- The air passage of a talking robot, with its lips: 180 mm long, about 14 cm² when open, and able to shut airtight anywhere over the rods.
- Datum: centreline x = 0, deck's front edge y = 0, bench z = 0.
- Deck above: flat underside at z = 205, bonded to this part's roof; side flanges start at x = ±28.
- Eight rods below, y = 10 to 150 at 20 mm pitch, heads at z = 149. They push and pull by up to 15 N over 37 mm, through steel plates 34 × 7 × 3 mm held in this part. Two 5.5 mm bosses per head, at x = ±14, reach 2 mm up to each plate.
- Tongue: foot 18 × 5 mm on the plate at y = 50.
- Nose port: 8 mm at x = -8.1, y = 108.2.
- Tongue line: 2 mm brass tube in the roof at z = 202, from (0, 36), where its mouth turns down to z = 195, to (22, 206), where it rises.
- Teeth: two 2.5 mm pegs at x = ±5.5, y = 4.75.
- Rear plug: y = 182 to 206.
- One a year.

With 15 N to close it, the wall must be very soft: silicone of about Shore 00-30, cast cold in a printed mould, which is enough for one piece.

The bore is 36 mm high, so the 37 mm stroke leaves 1 mm of squeeze to seal it. Floor and roof are flat and meet across their width. Each side has a crease, so it folds outwards and doesn't bunch up between them.

The floor is 7 mm thick: 2 mm under each steel plate, 3 mm for the plate and 2 mm over it. Silicone also runs through three holes in each plate and locks it in, except at y = 50: there the tongue's window bares all three holes, and the tongue's foot is bonded over them. The 13 mm roof buries the line's tube, whose mouth stands in a well 3 mm deep, clear of the tongue.

At the lips the bore has 85 % of its full width. It widens to y = 14 and then stays constant, so the core draws out to the rear. Outside, one smooth skin rolls from the mouth over the lips into the cheeks.

CAD program (build123d, mm):

```python
"""Vocal tube."""

import math
from build123d import *

FOOT_H, BASE_T = 3, 2
BASE_TOP = FOOT_H + BASE_T
FRAME_H = 200
FRAME_TOP = BASE_TOP + FRAME_H
RODS, ROD_PITCH, FIRST_ROD = 8, 20, 10
ROD_Y = [FIRST_ROD + i * ROD_PITCH for i in range(RODS)]
SERVO_L = 35.8
SERVO_W = 19.6
SERVO_END = SERVO_W / 2
HEAD_T = 3
HEAD_SCREW_X = 14
ANCHOR_L, ANCHOR_W, ANCHOR_T, ANCHOR_COVER, HEAD_BOSS_D = 34, 7, 3, 2, 5.5
ANCHOR_KEYS, ANCHOR_KEY_D = [(x, 0) for x in (-7, 0, 7)], 3.2
TUBE_H = 56
TUBE_FRONT = 2
CHEEK_Y = 14
TUBE_REAR = 206
TUBE_BOTTOM = FRAME_TOP - TUBE_H
TUBE_SIDE = [(0, 216), (12, 216), (24, 216), (25, 204), (26, 190), (27, 178), (27.5, 168), (25.5, 157), (21, TUBE_BOTTOM), (13, TUBE_BOTTOM), (0, TUBE_BOTTOM)]
THROAT = [(158, 0), (172, 2.5), (186, 4.5), (196, 4), (202, 1.5), (TUBE_REAR, -3)]  # y, sag of the underside
BORE_H = 36
BORE_Z = 174
BORE_R = 4
CREASE_R = 7
BORE_SIDE = [(0, BORE_H / 2), (17, BORE_H / 2), (21, 3), (24.5, 0), (21, -3), (17, -BORE_H / 2), (0, -BORE_H / 2)]
MOUTH_SHARE = 0.85  # of the bore's width, behind the lips
ROOF_Z = BORE_Z + BORE_H / 2
LIPS = [[(x, TUBE_FRONT, z) for x, z in [(0, 190), (5, 190), (10, 188), (15, 183), (17, 178), (18, 174), (17, 170), (16, 165), (13, 161), (6, 160), (0, 160)]],
        [(0, -6, 189), (4, -6, 189), (9, -6, 186), (14, -6, 182), (17, -6, 178), (20, -5, 175), (16, -6, 171), (15, -6, 167), (12, -6, 163), (6, -6, 163), (0, -6, 163)],
        [(0, -13, 192), (5, -13, 191), (10, -15, 187), (15, -16, 183), (18, -17, 178), (21, -10, 175), (17, -15, 172), (15, -16, 167), (12, -15, 163), (6, -15, 162), (0, -15, 162)],
        [(0, -12, 199), (7, -12, 198), (14, -13, 194), (20, -14, 187), (24, -15, 180), (24, -10, 174), (23, -13, 169), (21, -13, 162), (15, -12, 156), (8, -13, 153), (0, -13, 152)],
        [(0, -3, 201), (8, -3, 200), (15, -3, 196), (20, -4, 190), (23, -4, 182), (24, -4, 174), (24, -4, 167), (22, -3, 159), (16, -3, 153), (9, -4, 150), (0, -4, 149)],
        [(0, 2, 202), (9, 2, 202), (17, 2, 199), (21, 2, 193), (23, 2, 185), (24, 1, 175), (25, 1, 167), (23, 1, 158), (19, 1, 151), (11, 1, 149), (0, 1, 149)],
        [(0, 2, 216), (12, 2, 216), (23, 2, 216), (24, 2, 204), (25, 3, 190), (26, 4, 178), (26, 4, 168), (24, 4, 157), (20, 4, 149), (12, 4, 149), (0, 4, 149)],
        *[[(x, y, z) for x, z in TUBE_SIDE] for y in (CHEEK_Y - 5, CHEEK_Y)]]
SQUEEZE = 0.9
LINE_FROM, LINE_TO = (22, TUBE_REAR), (0, 36)  # the tongue line's guide: where it rises through the deck, and its well in the palate
GUIDE_D = 2
GUIDE_R = 4
GUIDE_DROP = 7
GUIDE_RISE = 9
WELL_D = 5
WELL_H = 3
LINE_RUN = math.dist(LINE_FROM, LINE_TO)
TONGUE_ROOT, ROOT_W, ROOT_L, ROOT_H = ROD_Y[2], 18, 5, 4.5  # its foot stands on the third anchor, in a window of the floor
TEETH_Y = 3
TEETH_T = 3.5
TOOTH_W = 5.5
TEETH_PEG_Y = TEETH_Y + TEETH_T / 2
TEETH_PEG_D = 2.5
PORTAL_Y = 128
ROTOR_AT = (SERVO_END - SERVO_L / 2, PORTAL_Y - SERVO_W / 2)
PORT_D = 8
PORT_R = 10
PORT_AT = (ROTOR_AT[0], ROTOR_AT[1] - PORT_R)
GLUE_GAP = 0.1
LOW = (Align.CENTER, Align.CENTER, Align.MIN)
HIGH = (Align.CENTER, Align.CENTER, Align.MAX)
UP = (0, 0, 1)
FRONT = (0, -1, 0)
REAR = (0, 1, 0)
LEFT = (1, 0, 0)


def both_sides(half):
    """A closed outline from the points of its +x half, which start and end on the middle."""
    return half + [(-p[0], *p[1:]) for p in half[-2:0:-1]]


def smooth_ring(half):
    """A closed curve from the control points of its +x half."""
    points = both_sides(half)
    return Wire([Edge.make_bspline(points, list(range(len(points) + 1)), 3, periodic=True)])


def smooth_skin(rings, steps=3):
    """A solid from the first ring to the last, whose skin takes the rings between as control points."""
    mix = lambda rows, shares: [tuple(sum((Vector(p) * share for p, share in zip(column, shares)), Vector())) for column in zip(*rows)]
    blend = lambda t: [w / 6 for w in ((1 - t) ** 3, 3 * t ** 3 - 6 * t * t + 4, 3 * (t + t * t - t ** 3) + 1, t ** 3)]
    padded = [mix(rings[:2], (2, -1)), *rings, mix(rings[-2:], (-1, 2))]
    between = [mix(padded[i:i + 4], blend(k / steps)) for i in range(len(rings) - 1) for k in range(steps)]
    return Solid.make_loft([smooth_ring(ring) for ring in (*between, rings[-1])])


HEAD_Z = TUBE_BOTTOM - HEAD_T
ANCHOR_TOP = TUBE_BOTTOM + ANCHOR_COVER + ANCHOR_T
GUIDE = Plane((*LINE_TO, ROOF_Z + WELL_H + GUIDE_DROP), x_dir=Vector(LINE_FROM) - Vector(LINE_TO), z_dir=UP)
GUIDE_WAY = [Vector(0, 0, -GUIDE_DROP), Vector(0, 0, 0), Vector(LINE_RUN, 0, 0), Vector(LINE_RUN, 0, GUIDE_RISE)]


def tube_section(y, sag):
    low = lambda z: max(BORE_Z - z, 0) / (BORE_Z - TUBE_BOTTOM)
    return Face(smooth_ring([(x, y, z - sag * low(z)) for x, z in TUBE_SIDE]))


def bore_section(y, share=1, gap=0):
    with BuildSketch(Plane((0, y, BORE_Z), x_dir=LEFT, z_dir=FRONT)) as section:
        Polygon(*both_sides([(share * x, z) for x, z in BORE_SIDE])[::-1], align=None)
        fillet([v for v in section.vertices() if abs(v.X) > 1 and abs(v.Y) > BORE_H / 4], BORE_R)
        fillet([v for v in section.vertices() if 1 < abs(v.Y) < BORE_H / 4], CREASE_R)
        if gap:
            offset(amount=-gap, kind=Kind.INTERSECTION)
    return section.sketch


def bore_room():
    with BuildPart() as room:
        loft([bore_section(TUBE_FRONT, MOUTH_SHARE), bore_section(CHEEK_Y)], ruled=True)
        extrude(bore_section(CHEEK_Y), amount=TUBE_REAR - CHEEK_Y, dir=REAR)
    return room.part


def tube_outside():
    """One skin rolls from inside the mouth over the lips into the cheeks; the barrel and the throat follow."""
    with BuildPart() as outside:
        add(smooth_skin(LIPS))
        extrude(tube_section(CHEEK_Y, 0), amount=THROAT[0][0] - CHEEK_Y, dir=REAR)
        loft([tube_section(y, sag) for y, sag in THROAT])
        split(bisect_by=Plane.XY.offset(FRAME_TOP), keep=Keep.BOTTOM)
    return outside.part


def guide_room():
    return GUIDE.location * hose(GUIDE_D, 0, GUIDE_WAY, GUIDE_R)


def hose(d, bore, corners, radius):
    with BuildPart() as part:
        with BuildLine() as way:
            FilletPolyline(*corners, radius=radius)
        with BuildSketch(Plane(corners[0], z_dir=Vector(corners[1]) - Vector(corners[0]))):
            Circle(d / 2)
            if bore:
                Circle(bore / 2, mode=Mode.SUBTRACT)
        sweep(path=way.wire())
    return part.part


with BuildPart() as tube:
    add(tube_outside())
    add(bore_room(), mode=Mode.SUBTRACT)
    with Locations((0, TONGUE_ROOT, ANCHOR_TOP)):
        Box(ROOT_W + GLUE_GAP, ROOT_L + GLUE_GAP, ROOT_H, align=LOW, mode=Mode.SUBTRACT)
    for at, d, depth in ((PORT_AT, PORT_D, FRAME_TOP - ROOF_Z), (LINE_TO, WELL_D, WELL_H)):
        with Locations((*at, ROOF_Z)):
            Cylinder(d / 2, depth, align=LOW, mode=Mode.SUBTRACT)
    add(guide_room(), mode=Mode.SUBTRACT)
    with BuildSketch(Plane.XY.offset(TUBE_BOTTOM + ANCHOR_COVER)):
        with Locations(*[(0, y) for y in ROD_Y]):
            RectangleRounded(ANCHOR_L, ANCHOR_W, 3)
            with Locations(*ANCHOR_KEYS):
                Circle(ANCHOR_KEY_D / 2, mode=Mode.SUBTRACT)
    extrude(amount=ANCHOR_T, mode=Mode.SUBTRACT)
    with Locations(*[(x, TEETH_PEG_Y, FRAME_TOP) for x in (-TOOTH_W, TOOTH_W)]):
        Cylinder(TEETH_PEG_D * SQUEEZE / 2, FRAME_TOP - BORE_Z, align=HIGH, mode=Mode.SUBTRACT)
    with Locations(*[(s * HEAD_SCREW_X, y, HEAD_Z) for y in ROD_Y for s in (1, -1)]):
        Cylinder(HEAD_BOSS_D / 2, HEAD_T + ANCHOR_COVER, align=LOW, mode=Mode.SUBTRACT)

result = tube.part
```
